Two large angular contact bearings in a robot joint are preloaded by drawing a carrier half up to a hard stop, and this spacer decides how far the rear inner ring is pushed. It lies between that ring, of 240 mm bore, and a carrier shoulder of 260 mm diameter with a 1 mm root radius. The gap is nominally 2 mm but differs from unit to unit and is gauged at assembly. Under 8,820 Nm of tilt and 24,500 N of pull the spacer is squeezed by about 200 N per mm of its circumference; 600 are needed a year.

Since every unit needs its own thickness, the part should be cheap to make and easy to grind: a flat ring, laser-cut from C45 sheet, with both faces ground to the gauged gap, 2 mm nominal. Setting the preload here spares the close depth tolerances that the carrier and housing would otherwise need.

The outside diameter matches the 260 mm shoulder, so the shoulder supports the ring out to its rim. The bore is 246 mm, which clears the 1 mm radius at the shoulder's root by 2 mm a side while the ring is centred; a ring that fitted the 240 mm seat would ride up on that radius and give a false thickness. So would a closer bore, because no edge or seat centres the ring: at 242.2 mm, 0.1 mm clear a side, it could shift 1.1 mm on the seat, and at 0.3 mm off centre its edge would already stand 0.02 mm up on the radius, which falsifies the preload. With 2 mm a side, the ring can be centred by eye on the bearing ring before the carrier half is drawn up. The remaining face is 7 mm wide, so 200 N per mm makes about 29 MPa. C45 carries that without hardening.

The model, in FreeCAD:

```python
"""Preload spacer."""

import FreeCAD as App
import Part
from FreeCAD import Vector

MAIN_BORE = 240
SHOULDER_D, SHOULDER_ROOT, SPACER_T = 260, 1, 2  # the spacer is ground to the gauged stack before the carrier is closed, which sets the preload
SPACER_BORE = MAIN_BORE + 2 * SHOULDER_ROOT + 4  # 2 a side clear of the root radius, as the ring is centred by eye
bore = SPACER_BORE
od = SHOULDER_D
thick = SPACER_T

ring = Part.makeCylinder(od / 2, thick).cut(Part.makeCylinder(bore / 2, thick))

result = ring
Part.show(result)
```
